A drone's arm folds down at a hinge and is locked by a sleeve screwed over the joint. Design the outer hinge half. Datum: the arm's axis directly above the pin, x outward, z up.

- A 4 mm pin lies across the arm at z = -11.5. The other half has a flat face at x = 0, and two lugs on the pin with 7.2 mm between them. The halves must clear each other to 100 degrees.
- The sleeve has a 37 mm bore, ends at x = 15 when locked, and is kept from turning by an O-ring of 33.5 x 2 mm.
- The outer tube, 30 mm, is bonded in from x = 24 and secured by an M4 bolt from above at x = 32. The same bolt holds an 8 mm thick stop heel underneath, from x = 17.5 to 52.9.
- Leads and a 15.5 x 8.2 mm plug pass through.
- Thrust: 100 N upward at x = 275.
- Stop: an arm let fall pushes the heel outward with 2.5 kN at z = -36.
- Wet, chemical air; 6,000 a year.

Most of the faces are round about the arm, so the tongue is turned from 7075 in two set-ups. Knuckle, reliefs and heel seat are then milled.

Thrust gives 27.5 N m about the pin and presses the flat faces shut at the top, 28 mm above it. The pin pulls back with about 1.0 kN. On a 7 mm wide lug that is 1,000 / (4 x 7) = 36 MPa. An arm let fall is worse: the pin then holds the stop's 2.5 kN, and 2,500 / (4 x 7) = 89 MPa, still far below the 500 MPa or so at which 7075 yields. Reliefs 5.6 mm deep on both sides of the lug make room for the other half's lugs as it folds.

A 36.9 mm land centres the sleeve and carries the O-ring's groove. The tube's socket is 38 mm long, for bond area. Under it a flat between two shoulders keeps the heel from turning or sliding, so one bolt is enough. The stop's 2.5 kN acts 18.5 mm below the outer shoulder and tilts the heel on its outer end, 20 mm past the bolt. That pulls the bolt with 2,500 x 18.5 / 20 = 2.3 kN; an M4 of A2-70 yields at 3.9 kN.

The cable way is a 20 x 16 mm oval, which passes the plug. It flares at the hinge's face, and the part is tumbled, so that no edge cuts the leads. It is then anodised, with the pin's bore masked.

The part in FreeCAD (millimetres):

```python
"""Hinge tongue."""

import FreeCAD as App
import Part
from FreeCAD import Vector

TUBE_D = 30
BOND = 0.1  # play of a bonded socket
RIVET_HOLE = 4.1
PIN_D = 4
PIN_DROP = 11.5
KNUCKLE_R = 4
LUG_W = 7
NOSE_D, CABLE_BORE, CABLE_WAY = 33, 16, 20  # the way is oval, and lets an XT60 plug through
SLEEVE_D = 42
SLEEVE_TO = 15
SLEEVE_BORE = 37
TONGUE_D, TONGUE_SEAT, TONGUE_BOLT, TONGUE_END = 34, 24, 32, 62
GROOVE_D, GROOVE_X, GROOVE_W = 33.6, 9, 2.8  # for the O-ring 33.5 x 2
RELIEF_DEPTH = 5.6
RELIEF_TOP = -5.5
FLARE_R, FLARE_UP = 9, 2.5  # the mouths of the cable way lead the cables back in as the fold shuts
HEEL_SEAT = -16.2
HEEL_END = 53
BUMPER_H = 8
X = Vector(1, 0, 0)
Y = Vector(0, 1, 0)
Z = Vector(0, 0, 1)


def half_section(profile):
    """The face of a turned piece, from (radius, length) points."""
    points = [Vector(s, 0, r) for r, s in profile]
    return Part.Face(Part.makePolygon(points + points[:1]))


def hole(at, along, d, depth):
    """A drilled hole, depth to the end of its full diameter."""
    return Part.makeCylinder(d / 2, depth + 1, at - along, along)


def slot(x, z, length, r):
    """The outline of a slot across the X axis, length between the centres of its ends."""
    c = length / 2
    a, b = Vector(x, -c, z - r), Vector(x, c, z - r)
    d, e = Vector(x, c, z + r), Vector(x, -c, z + r)
    return Part.Wire([
        Part.LineSegment(a, b).toShape(),
        Part.Arc(b, Vector(x, c + r, z), d).toShape(),
        Part.LineSegment(d, e).toShape(),
        Part.Arc(e, Vector(x, -c - r, z), a).toShape(),
    ])


SOCKET, NOSE = (TUBE_D + BOND) / 2, NOSE_D / 2
LAND = SLEEVE_BORE / 2 - 0.04
TONGUE_OUTSIDE = [(NOSE, -KNUCKLE_R), (NOSE, 6.5), (LAND - 0.8, 6.5), (LAND, 8), (LAND, SLEEVE_TO), (19.5, SLEEVE_TO), (19.5, SLEEVE_TO + 3),
                  (TONGUE_D / 2, SLEEVE_TO + 7), (TONGUE_D / 2, 46), (18.5, 53), (18.5, 56), (16.5, TONGUE_END)]
TONGUE_INSIDE = [(CABLE_BORE / 2, -KNUCKLE_R), (CABLE_BORE / 2, 7.36), (12.5, 9), (14.25, 11), (14.25, TONGUE_SEAT), (SOCKET, TONGUE_SEAT), (SOCKET, TONGUE_END - 0.4), (SOCKET + 0.4, TONGUE_END)]
HEEL_FACE = SLEEVE_D / 2 - PIN_DROP + BUMPER_H
TONGUE_HOLES = [hole(Vector(TONGUE_BOLT, 0, TONGUE_D / 2), -Z, RIVET_HOLE, TONGUE_D + 1),
                hole(Vector(0, -LUG_W / 2, -PIN_DROP), Y, PIN_D + 0.04, LUG_W + 2)]


def beyond_knuckle(way):
    """All that lies past the hinge's face, but for the round knuckle."""
    waste = Part.makeBox(2 * KNUCKLE_R, 2 * NOSE_D, 2 * NOSE_D, Vector((way - 1) * KNUCKLE_R, -NOSE_D, -NOSE_D))
    knuckle = Part.makeCylinder(KNUCKLE_R, 2 * NOSE_D + 2, Vector(0, -NOSE_D - 1, -PIN_DROP), Y)
    return waste.cut(knuckle)


def cable_way(way):
    """Oval, and flared toward the top of the hinge's face; way points from that face into the metal."""
    length = CABLE_WAY - CABLE_BORE
    oval = Part.Face(slot(-12, 0, length, CABLE_BORE / 2)).extrude(X * 24)
    flare = Part.makeLoft([slot(x, FLARE_UP, length, r) for x, r in ((-way * 0.5, FLARE_R + 0.5), (way * 4, FLARE_R - 4))], True, True)
    return oval.fuse(flare).removeSplitter()


tongue = half_section(TONGUE_OUTSIDE + TONGUE_INSIDE[::-1]).revolve(Vector(0, 0, 0), X, 360)
groove = half_section([(GROOVE_D / 2, GROOVE_X), (20, GROOVE_X), (20, GROOVE_X + GROOVE_W), (GROOVE_D / 2, GROOVE_X + GROOVE_W)])
tongue = tongue.cut(groove.revolve(Vector(0, 0, 0), X, 360))
tongue = tongue.cut(beyond_knuckle(-1))

# room for the fork's lugs
for s in (1, -1):
    relief = Part.makeBox(12, 16, 16, Vector(RELIEF_DEPTH - 12, s * (LUG_W / 2 + 8) - 8, RELIEF_TOP - 16))
    relief = relief.makeFillet(2, [e for e in relief.Edges if e.BoundBox.XLength > 1])
    tongue = tongue.cut(relief)

# seat of the heel, between two shoulders
tongue = tongue.cut(Part.makeBox(HEEL_END - HEEL_FACE, TONGUE_D, 5, Vector(HEEL_FACE, -TONGUE_D / 2, HEEL_SEAT - 5)))

for tool in [cable_way(1), *TONGUE_HOLES]:
    tongue = tongue.cut(tool)

result = tongue.removeSplitter()
Part.show(result)
```
